- Holds the outer ring of a drive wheel's bearing, and keeps it in line with the gearbox shaft that turns the wheel.
- Datum: the outer face of a 3 mm motor plate, on the shaft's axis; z outward.
- Gearbox, behind the plate: a boss of 16 mm diameter from z -3 to -1, and four M3 threads on a 26 mm circle. The plate has an 18.2 mm centre hole.
- Bearing: 8 x 16 x 5 mm, from z 2.6 to 7.6. Its inner ring is fixed to the wheel's hub, which sets its place along the axis.
- The wheel's inner face turns at z 5.1. It has a recess of 25 mm diameter, where screw heads reach in to z 9.4.
- Radial load: about 410 N, estimated for a kerb.
- Outdoors, with splashes and grit.

Two separate seats would add their errors, so a single bore takes both the gearbox's boss and the bearing. It is reamed right through at 16.02 mm. The outer ring can slide in it, which it must, because the hub already places the bearing lengthwise.

The part is turned from 6061 bar, with collar, bore and the flange's face on the plate done in one chucking, because that face sets the bore square to the plate. It is anodised with the bore masked to keep the fit.

An 18 mm collar goes 2.7 mm into the plate and over the boss, and stops 0.3 mm short of the gearbox's face. The 34 mm flange is 2 mm thick and takes the gearbox's four screws. Their button heads end at z 3.65, clear of the wheel. The barrel is 20 mm across and 8 mm high. It covers the whole bearing, with 2.5 mm of air round it in the recess and 1.4 mm to the turning screw heads.

The model, in build123d:

```python
"""Bearing housing. z = 0 lies on the motor plate. One bore takes the gearbox's boss and the wheel's bearing, and so lines them up."""

import math
from build123d import *

M3_CLEAR = 3.4
LEAD_IN = 0.5
MOTOR_PCD = 26
SUPPORT_D = 16
SUPPORT_SEAT = SUPPORT_D + 0.02
HOUSING_D, HOUSING_L, HOUSING_FLANGE, HOUSING_COLLAR = 20, 8, (34, 2), (18, 2.7)


def polar(radius, degrees):
    return radius * math.cos(math.radians(degrees)), radius * math.sin(math.radians(degrees))


def circle_of(pcd, count, start=0):
    return [polar(pcd / 2, start + 360 * k / count) for k in range(count)]


def turned(*profile):
    """A solid of revolution about z through the points (diameter, z)."""
    with BuildPart() as part:
        with BuildSketch(Plane.XZ):
            Polygon(*[(d / 2, z) for d, z in profile], align=None)
        revolve(axis=Axis.Z)
    return part.part


MOTOR_HOLES = circle_of(MOTOR_PCD, 4, 45)

(flange, thick), (collar, down), c = HOUSING_FLANGE, HOUSING_COLLAR, LEAD_IN
with BuildPart() as housing:
    add(turned((SUPPORT_SEAT + 0.6, -down), (collar, -down), (collar, 0), (flange, 0), (flange, thick), (HOUSING_D, thick), (HOUSING_D, HOUSING_L),
               (SUPPORT_SEAT + 2 * c, HOUSING_L), (SUPPORT_SEAT, HOUSING_L - c), (SUPPORT_SEAT, 0.3 - down)))
    with Locations(*MOTOR_HOLES):
        Hole(M3_CLEAR / 2)

result = housing.part
```
